Upright in a washer's housing, this part carries the profile rail on which the washing head moves. Take the rail's back as x = 0 (rearward positive), its middle as y = 0 and the chassis as z = 0. The rail is 15 mm wide and 119 mm long, with M3 screws at z = 19.5, 59.5 and 99.5. The chassis offers M5 screws at x = 14.5, y = ±12 and seats for 4 mm dowels at x = 4.5, y = ±15.

A fork with a 40.3 mm gap slides along both sides and is kept from turning by them. A stop plate lies at z = 137, with M4 screws at x = 6, y = ±9. On the left, a sensor needs M3 at x = 2 and 21, z = 97.5, and a cable clip M4 at x = 11.5, z = 121. A tray leaves room to x = 29 and y = ±22. The worst load is 100 N upward, 176 mm ahead of the rail's back. Yearly need: 400.

The rail must stand straight and square to the foot, so I mill its seat, the rail's holes and the foot in one set-up, from a solid block of aluminium 6061. A folded bracket would be lighter, but its bends would set the rail's angle.

The block is 25 x 40 x 137 mm. Its 40 mm width gives the fork 0.15 mm of play a side. The rail lies in a groove 15.2 mm wide and 1 mm deep, which keeps it upright while it is screwed on.

The foot's screws are the tight spot. The 100 N tries to tip the column over its rear edge, 200 mm behind the load, and the screws stand only 9.5 mm ahead of that edge. Each sees 100 x 200 / 9.5 / 2 = 1,050 N, so their threads are 13 mm deep. Two pressed dowels place the foot. The block is anodised; the holes for stop, sensor and clip are drilled in a jig.

The part in CadQuery (millimetres):

```python
"""Lift column. Its origin lies in the middle of the foot, 11.5 behind the rail's back, so x here is the brief's x less 11.5."""

import cadquery as cq

DECK = 77
SENSOR_PITCH = 19
CHASSIS_T = 5
CHASSIS_TOP = DECK + CHASSIS_T
LIFT_RANGE = (-59.5, 1)
COLUMN_SIZE = (25, 40, 137)
FORK_T = 8
FORK_STOP = (5, 28)
FORK_Z = DECK + FORK_STOP[1] - LIFT_RANGE[0]
FORK_TOP = FORK_Z + FORK_T
LIFT_SENSOR_Z = FORK_TOP + 7
SEAT_DEPTH = 1
SEAT_PLAY = 0.1
WAY_W, WAY_L, WAY_HOLES = 15, 119, (-40, 0, 40)
WAY_Z = CHASSIS_TOP + WAY_L / 2
COLUMN_SCREWS, COLUMN_DOWELS = [(3, -12), (3, 12)], [(-7, -15), (-7, 15)]
LIFT_STOP_SCREWS = [(-5.5, -9), (-5.5, 9)]
PARTING_CLIP_Z = 203
PITCH = {3: 0.5, 4: 0.7, 5: 0.8, 6: 1, 10: 1, 12: 0.75, 16: 1}
THREAD_DEPTH = {3: 8, 4: 8, 5: 13, 6: 13}  # of blind threads
DOWEL_D = 4
DOWEL_SEAT = 9
LEAD_IN = 0.4


def tapped(body, plane, points, d):
    """A blind thread, drilled three pitches deeper."""
    depth = THREAD_DEPTH[d]
    return (
        body.copyWorkplane(plane)
        .pushPoints(points)
        .cboreHole(d - PITCH[d], d, depth, depth + 3 * PITCH[d])
    )


depth, width, height = COLUMN_SIZE
seat = SEAT_DEPTH - depth / 2

top = cq.Workplane("XY", origin=(0, 0, height))
foot = cq.Workplane("YX")  # faces down, points are (y, x)
front = cq.Workplane("ZY", origin=(seat, 0, 0))  # faces -x, points are (z, y)
left = cq.Workplane("ZX", origin=(0, width / 2, 0))  # faces +y, points are (z, x)

column = (
    cq.Workplane("XY")
    .box(depth, width, height, centered=(True, True, False))
    .cut(
        cq.Workplane("XY")
        .box(depth, WAY_W + 2 * SEAT_PLAY, height, centered=(False, True, False))
        .translate((seat - depth, 0, 0))
    )
)
column = tapped(column, front, [(WAY_Z + z - CHASSIS_TOP, 0) for z in WAY_HOLES], 3)
column = tapped(column, top, LIFT_STOP_SCREWS, 4)
column = tapped(column, left, [(PARTING_CLIP_Z - CHASSIS_TOP, 0)], 4)
column = tapped(column, foot, [(y, x) for x, y in COLUMN_SCREWS], 5)

dowel_hole = DOWEL_D - 0.02
column = (
    column.copyWorkplane(foot)
    .pushPoints([(y, x) for x, y in COLUMN_DOWELS])
    .cskHole(dowel_hole, dowel_hole + 2 * LEAD_IN, 90, DOWEL_SEAT)
)
column = tapped(
    column,
    left,
    [(LIFT_SENSOR_Z - CHASSIS_TOP, side * SENSOR_PITCH / 2) for side in (-1, 1)],
    3,
)

result = column
```
